- Jacket for a steel ring that holds a floating pool hose down near the cleaner.
- Ring: stainless tube 50 mm outside, 3 mm wall, 32 mm long, 113 g. Datum: its lower end.
- Hose: corrugated, 43 mm over the crests, 37 mm at the roots, 7 mm pitch. The weight slides on from the hose's male end, which is 38 mm across.
- It must stay in one place along the hose, yet an owner can shift it by hand.
- It drags over vinyl liners and knocks against tiles; no steel may touch them.
- Sun and chlorinated water.
- We need 50,000 a year.

Steel would mark a liner, so the ring is wrapped in soft TPE, moulded straight over it. The ring sits on the mould's core, which leaves its bore bare; only the hose touches it there. Outside, the jacket is 3 mm thick at the ring's lower end and 2.6 mm at its upper end, a taper that lets it leave the mould, and it runs 4 mm past the ring at each end, for 56 × 40 mm in all. The outer corners have 3.5 mm radii so that they ride over tile edges.

The 44 mm bore clears the hose's 43 mm crests. At the upper end a lip closes in to about 42 mm, less than a crest, and drops into the valley between two of them. The lip is soft enough to be pushed over the crests by hand, and it holds the weight where it is left. No clip or screw is needed. The jacket adds little mass; the steel does the work.

CAD program (build123d, mm):

```python
"""Hose weight. A soft jacket round the steel core; the lip at its upper end drops into a corrugation."""

from build123d import *

hose_d = 43
weight_d, weight_length, weight_corner, slug_d, slug_wall, slug_length = 56, 40, 3.5, 50, 3, 32

r, bore, end = weight_d / 2, slug_d / 2 - slug_wall, (weight_length - slug_length) / 2
top = slug_length + end
with BuildPart() as weight:
    with BuildSketch(Plane.XZ) as profile:
        Polygon((bore + 0.1, -end), (r, -end), (r - 0.4, top), (hose_d / 2 - 0.4, top), (hose_d / 2 - 0.6, top - 2.6), (bore, slug_length + 0.3), (bore, slug_length), (slug_d / 2, slug_length),
                (slug_d / 2, 0), (bore, 0), align=None)
        fillet(profile.vertices().filter_by(lambda v: v.X > r - 1), weight_corner)
    revolve(axis=Axis.Z)

result = weight.part
```
